- Guides up to three leads, 1.6 mm thick, past the brake of a servo motor and holds the socket in which they end.
- Datum: motor axis and the housing's rear joint face; the duct lies on +x. Distances run forward from the joint.
- It is bonded into a channel in the housing: 13.3 mm wide, floor 40 mm from the axis.
- The brake inside it is 66 mm in diameter.
- Potting resin begins 39 mm forward of the joint.
- From 5.5 mm forward to the rear, a ring leaves only 38.5 mm of radius.
- Socket: body 11 mm wide, 3 mm thick, centred 35 mm from the axis, from 3 mm forward to 2 mm behind the joint. A nose 10 mm wide runs on behind the body. The socket is bonded to the duct. It is pushed forward when its plug mates and must not slip back.
- In one position, two leads enter from the -y side, 13 to 18 mm forward.
- 40,000 a year, flame retardant, insulating.

Leads must never touch the brake, so the duct is a trough with its floor toward it. The floor begins 33.5 mm from the axis, 0.5 mm clear of the brake, and is 0.9 mm thick. The housing's channel closes the open side.

The trough is 13.2 mm wide at its top and 11.1 mm inside. It runs from 38 mm forward of the joint, just clear of the resin, to 3.3 mm behind it. At 6.5 mm forward the side walls step down to 37 mm from the axis, to pass inside the ring.

The socket butts on the end of the floor, which takes the mating push. Two arms reach past its body and hook behind it by 0.45 mm on each side, which leaves 10.1 mm for its nose. No floor lies under the body, so only its bond to the arms keeps it off the brake. A window in one wall lets the side leads in, and both positions use the same part.

PBT-GF30 V0 insulates and is flame retardant. Injection moulding forms trough, window and hooks in one shot.

The part in OpenSCAD (millimetres):

```openscad
// Lead duct. A trough that opens toward the housing. Its floor shields the leads from the brake; the socket butts on the floor's end, between two hooked arms.
//
// z runs forward along the motor's axis from its mounting face, so the housing's rear joint face lies at z = -134.

$fn = 96;
eps = 0.01;

LEAD = 0.5;                     // how far each hook stands in from its arm
RESIN_Z = [-95, -24.5];         // rear and front ends of the potting resin
BRAKE_D = 66;
CHANNEL_X = 40;                 // the housing's channel: its floor's distance from the axis, and its width
CHANNEL_W = 13.3;
DUCT_X = BRAKE_D / 2 + 0.5;
DUCT_WALL = 0.9;
DUCT_Z = RESIN_Z[0] - 1;        // its front end, clear of the level to which the resin is poured
DUCT_STEP_Z = -127.5;           // behind this step its walls are low, and pass inside the ring
DUCT_LOW_X = 37;
DUCT_WINDOW = [-121, -116];     // lets the brake connector's leads in
LEAD_SOCKET_Z = -131;
LEAD_SOCKET_T = 3;
LEAD_SOCKET_BODY = [11, 5];

DUCT_TOP_X = CHANNEL_X - 0.3;
DUCT_LEAN = 0.08;
DUCT_HALF = CHANNEL_W / 2 - 0.05 - DUCT_LEAN;   // at its floor
HOOK_Z = LEAD_SOCKET_Z - LEAD_SOCKET_BODY[1];

floor = DUCT_X + DUCT_WALL;
inner = LEAD_SOCKET_BODY[0] / 2 + 0.05;
end = HOOK_Z - 1.3;
draft = 0.1;
corner_r = 0.3;                 // between the floor and the walls

half = [
    [DUCT_X, DUCT_HALF],
    [DUCT_TOP_X, DUCT_HALF + DUCT_LEAN],
    [DUCT_TOP_X, inner + DUCT_LEAN],
    [floor, inner]
];
flank = [
    [DUCT_X - eps, end],
    [DUCT_X - eps, DUCT_Z],
    [DUCT_X, DUCT_Z],
    [DUCT_TOP_X, DUCT_Z - draft],
    [DUCT_TOP_X + eps, DUCT_Z - draft],
    [DUCT_TOP_X + eps, DUCT_STEP_Z + draft],
    [DUCT_TOP_X, DUCT_STEP_Z + draft],
    [DUCT_LOW_X, DUCT_STEP_Z],
    [DUCT_LOW_X, end + draft],
    [DUCT_X, end]
];
window = [
    [floor + corner_r, DUCT_WINDOW[0]],
    [floor + corner_r, DUCT_WINDOW[1]],
    [DUCT_TOP_X, DUCT_WINDOW[1] + draft],
    [DUCT_TOP_X + eps, DUCT_WINDOW[1] + draft],
    [DUCT_TOP_X + eps, DUCT_WINDOW[0] - draft],
    [DUCT_TOP_X, DUCT_WINDOW[0] - draft]
];

// The duct's cross-section, along its whole length; the flank trims its ends.
module trough() {
    translate([0, 0, end - eps])
        linear_extrude(DUCT_Z - end + 2 * eps)
            offset(r = -corner_r) offset(delta = corner_r)
                polygon(concat(half, [for (i = [3:-1:0]) [half[i][0], -half[i][1]]]));
}

// Room for the socket, between the arms and through the floor.
module socket_gap() {
    translate([floor - 2, -inner, end - 2 * eps])
        cube([4, 2 * inner, LEAD_SOCKET_Z - end + 2 * eps]);
}

module hooks() {
    for (side = [0, 1])
        mirror([0, side, 0])
            translate([DUCT_X, inner - LEAD, end - eps])
                cube([LEAD_SOCKET_T - 0.1, LEAD + 0.2, HOOK_Z - 0.05 - end + eps]);
}

module duct() {
    difference() {
        intersection() {
            union() {
                difference() {
                    trough();
                    socket_gap();
                }
                hooks();
            }
            rotate([90, 0, 0])
                linear_extrude(2 * CHANNEL_W, center = true)
                    polygon(flank);
        }
        // through the wall at -y only
        rotate([90, 0, 0])
            linear_extrude(CHANNEL_W)
                polygon(window);
    }
}

duct();
```
